An air slide's piston rod must push and pull the moving plate but never force it sideways, because a ball guide already steers the plate. This part is the front half of that joint; a collar on the rod, behind the plate, is the other.

From the plate's rear face: a slot 8.6 mm wide runs through the first 4.0 mm, then widens to 12 up to the front face at 8.0. The collar lies against the rear face and has a 4.95 mm pilot, 1.5 long, pointing forward. A countersunk M3 screw, head 6.72 mm, clamps this part to collar and rod.

We want 0.3 mm of float to each side and 0.1 to 0.2 of end play, with nothing proud of the front face. The pull peaks at about 250 N when the slide stops. 8,000 a year, in workshop air.

The joint has to be clamped solid to the rod yet loose on the plate, so the part's own length sets the play. The neck is 4.15 mm long through a 4.0 mm web, which gives 0.15 mm of end play. It is 8 mm across in an 8.6 mm slot: 0.3 mm to each side.

The flange is 3.5 mm thick. I turn the part from 10 mm hexagon bar of 303 stainless, with the corners taken down to 11 mm. They clear the wide slot by 0.5 mm, so the neck always limits the float. Total length is 7.65 mm, so the flange and its sunk screw head stay 0.35 mm below the front.

A 5 mm socket, 2 mm deep, takes the pilot and centres the part without bottoming. Neck length, face and socket are turned in one chucking, because they decide the play.

The part in OpenSCAD (millimetres):

```openscad
// Floating bushing.

$fn = 96;

LEAD = 0.3;  // lead-in chamfer
CLEAR = 3.4;  // M3
WEB_T = 4;
COLLAR_AF = 10;
COLLAR_D = 11;
NECK_D = 8;
FLANGE_T = 3.5;
END_PLAY = 0.15;
PILOT_D = 5;
PILOT_L = 1.5;
BUSHING_L = WEB_T + END_PLAY + FLANGE_T;
BUSHING_SOCKET = PILOT_L + 0.5;
CSK_D = 6.72;  // ISO 10642 M3
eps = 0.01;

// A solid of revolution about z, from [diameter, z] corners.
module turned(profile) {
    rotate_extrude()
        polygon([for (p = profile) [p[0] / 2, p[1]]]);
}

// Cutter for a flat-bottomed hole with a lead-in.
module seat(d, depth, lead = LEAD) {
    turned([
        [0, eps], [d + 2 * lead, eps], [d + 2 * lead, 0],
        [d, -lead], [d, -depth], [0, -depth]
    ]);
}

// Cutter for a hole with a 90 degree countersink.
module countersunk_hole(d, csk_d, depth) {
    seat(d, depth, lead = (csk_d - d) / 2);
}

module hexagon_bar(length) {
    linear_extrude(length)
        circle(r = COLLAR_AF / 2 / cos(30), $fn = 6);
}

module bushing() {
    difference() {
        intersection() {
            turned([
                [0, 0],
                [NECK_D - 2 * LEAD, 0],
                [NECK_D, LEAD],
                [NECK_D, BUSHING_L - FLANGE_T],
                [COLLAR_D, BUSHING_L - FLANGE_T],
                [COLLAR_D, BUSHING_L - LEAD],
                [COLLAR_D - 2 * LEAD, BUSHING_L],
                [0, BUSHING_L]
            ]);
            translate([0, 0, -eps])
                hexagon_bar(BUSHING_L + 2 * eps);
        }
        translate([0, 0, BUSHING_L])
            countersunk_hole(CLEAR, CSK_D, BUSHING_L + eps);
        mirror([0, 0, 1])
            seat(PILOT_D, BUSHING_SOCKET);
    }
}

bushing();
```
